A camera head stands on a light folding mast. The mast's rear frame has two legs of 6 mm rod in 42CrMo4 steel, and without bracing it would lean sideways. Two braces are needed in each frame, 80 a year.

Heights run up the frame from its lower ball joints.

- The legs' centres are 284 mm apart at height 0 and 184 mm apart at 496 mm.
- The braces are welded to the legs' front side, and should lie in one plane there, so that the frame folds flat.
- Keep the ends between heights 50 and 400 mm.
- A hand pushing the head sideways brings 50 N into this frame.
- Rain and knocks from branches.

An X between the legs stiffens the frame both ways, but two straight rods that cross in one plane would collide. So each piece is half an X: it runs from one leg in to the middle, goes up straight, and returns to the same leg. Two identical pieces, one turned round, touch along the middle and are welded there.

It is 4 mm S235 rod, which bends cold and welds easily. The legs' 42CrMo4 does not: it hardens beside a weld and can crack there, so each joint on a leg is preheated to about 250 °C and left to cool slowly under a cover. The two bends, of about 43 and 34 degrees, share one radius of 10 mm, so one former serves both, and only the bender's angle stop is reset. They lie at heights 204 and 228 mm; the ends meet the leg at 58 and 380 mm and run 3 mm past its centre line, for the weld.

Each lower limb carries 50 / (2 x 0.68) = 37 N. It is about 198 mm long and would buckle at some 650 N, so 4 mm is ample and stands a knock.

CAD program (CadQuery, mm):

```python
"""Rear brace."""

import math
import cadquery as cq

BRACKET_Y = 153
BALL_RISE = 11
MAST_L = 496
BRACE_D = 4
BRACE_R = 10
BRACE_FOOT, BRACE_WAIST, BRACE_TOPS = 58, (204, 228), (380, 441)  # along the frame; tops of the rear and front braces
BRACE_OVER = 3
HOOD_W = 162
FOOT_Y, HEAD_Y = BRACKET_Y - BALL_RISE, HOOD_W / 2 + BALL_RISE
SPLAY = math.degrees(math.atan2(FOOT_Y - HEAD_Y, MAST_L))


def leg_y(along):
    return FOOT_Y - along * math.tan(math.radians(SPLAY))


def brace_points(top):
    """Half of an X: from a leg in to the middle of the frame, and out to the same leg again."""
    waist = [cq.Vector(BRACE_D / 2, u) for u in BRACE_WAIST]
    ends = [cq.Vector(leg_y(u), u) for u in (BRACE_FOOT, top)]
    ends = [p + (p - q).normalized() * BRACE_OVER for p, q in zip(ends, waist)]
    return [ends[0], *waist, ends[1]]


top = BRACE_TOPS[0]

points = brace_points(top)
path = cq.Wire.makePolygon(points).fillet(BRACE_R)
rod = (
    cq.Workplane(cq.Plane(origin=points[0], normal=points[1] - points[0]))
    .circle(BRACE_D / 2)
    .sweep(path)
)

result = rod
```
